Fifteen litres of hypochlorous acid solution have to be carried inside the tower of a disinfecting robot. Heights count from the floor of a drip tray, 304 × 158 mm inside, in which the tank stands centred. A steel deck from 367 to 371 mm has an opening of 226 × 136 mm with 48 mm corners. Under it, at 118 mm to each side, foam pads 15 mm thick are to be squeezed to about 10 and hold the tank down.

A bought HDPE filler neck, 80 mm across, 35 high and with a 64 mm spigot, goes on top. Its mouth must stand above a cover with a 90 mm opening for it, which lies at 583 mm at the neck's middle and rises toward the rear by 4.5 degrees. A suction lance needs a 24 mm grommet hole 75 mm to one side of the neck. A self-sealing drain port of 12 mm sits in the rear face at 40 mm. Full, the floor sees about 6 kPa. 300 tanks are built a year.

HDPE resists the solution and can be welded to the bought neck and drain port. A closed vessel of 15 litres at 300 a year suits rotational moulding, in a two-part mould that opens fore and aft, with a 4 mm wall.

The shape fills what the neighbours leave. The lower body is 260 × 150 mm and 357 high and holds 11.7 litres. Above it, a body of 220 × 130 mm passes the deck's opening with 3 mm all round, goes up to 479 mm and adds 3.0. The 80 mm neck up to 562 mm holds the last 0.3, so 15 litres means full to the brim. With the filler neck on, the mouth stands at 597 mm, 14 above the cover at the neck's middle and about 10 at the rear edge of the cover's opening.

The shoulder between the bodies is where the pads press. Moulded heights scatter by about 1 percent, 3.6 mm here, and the foam takes that up. At the neck's top it is 5.6 mm, and this sets the neck's height: with a neck 5 mm lower, the mouth of a low tank would come down level with the cover's rear edge, and spills could run in while the cap is off. At 562 mm a low tank's mouth still stands more than 4 mm above that edge. The neck is routed open to 64 mm, and lance and drain holes are drilled.

The part in CadQuery (millimetres):

```python
"""Tank."""

import cadquery as cq

WALL = 3  # the drip tray's floor; MID_Z, UPPER_Z and TANK_Z count from the ground, the tank itself from the tray's floor
MID_Z = 305
UPPER_Z = 678
PLATE_T = 3
MID_TOP = MID_Z + PLATE_T
TANK_LOWER = (260, 150)
TANK_UPPER = (220, 130)
TANK_CORNER = 45
TANK_WALL = 4
TANK_Z = MID_TOP + WALL
TANK_GAP = 10
TANK_STEP = UPPER_Z - TANK_GAP - TANK_Z
TANK_TOP = 479
NECK_D = 80
NECK_TOP = 562  # keeps the mouth of a low moulding above the cover
LANCE_X = 75
LANCE_HOLE = 24
DRAIN_Z = 40


def hole(plane, origin, d, depth=12):
    """A round hole's tool, extruded along the plane's normal."""
    return cq.Workplane(plane, origin=origin).circle(d / 2).extrude(depth)


def pad(size, corner, z0, z1, inset):
    """A rounded rectangle (width, height), drawn in by the inset and extruded."""
    return (
        cq.Workplane("XY", origin=(0, 0, z0))
        .box(size[0] - 2 * inset, size[1] - 2 * inset, z1 - z0, centered=(True, True, False))
        .edges("|Z")
        .fillet(corner - inset)
    )


def flanged(body, sheet, size, z, radius):
    """A body of that size that rises from a flat sheet at z, blended into it."""
    x, y = size[0] / 2 + 1, size[1] / 2 + 1
    seam = cq.selectors.BoxSelector((-x, -y, z - 0.5), (x, y, z + 0.5), boundingbox=True)
    return sheet.union(body).edges(seam).fillet(radius)


def tank_body(inset):
    lower = (
        pad(TANK_LOWER, TANK_CORNER + 10, inset, TANK_STEP - inset, inset)
        .faces("|Z")
        .edges()
        .fillet(6 - inset)
    )
    upper = (
        pad(TANK_UPPER, TANK_CORNER, TANK_STEP - 20, TANK_TOP - inset, inset)
        .faces(">Z")
        .edges()
        .fillet(10 - inset)
    )
    neck = (
        cq.Workplane("XY", origin=(0, 0, TANK_TOP - 10))
        .circle(NECK_D / 2 - inset)
        .extrude(NECK_TOP - TANK_TOP + 10 - inset)
        .faces(">Z")
        .edges()
        .fillet(5 - inset)
    )
    body = flanged(upper, lower, TANK_UPPER, TANK_STEP - inset, 1 + inset)
    return flanged(neck, body, (NECK_D, NECK_D), TANK_TOP - inset, 1 + inset)


DRAIN_D = 12
NECK_BORE = 64

result = (
    tank_body(0)
    .cut(tank_body(TANK_WALL))
    .cut(hole("XY", (0, 0, NECK_TOP), NECK_BORE, -12))
    .cut(hole("XY", (LANCE_X, 0, TANK_TOP), LANCE_HOLE, -12))
    .cut(hole("XZ", (0, TANK_LOWER[1] / 2, DRAIN_Z), DRAIN_D))
)
```
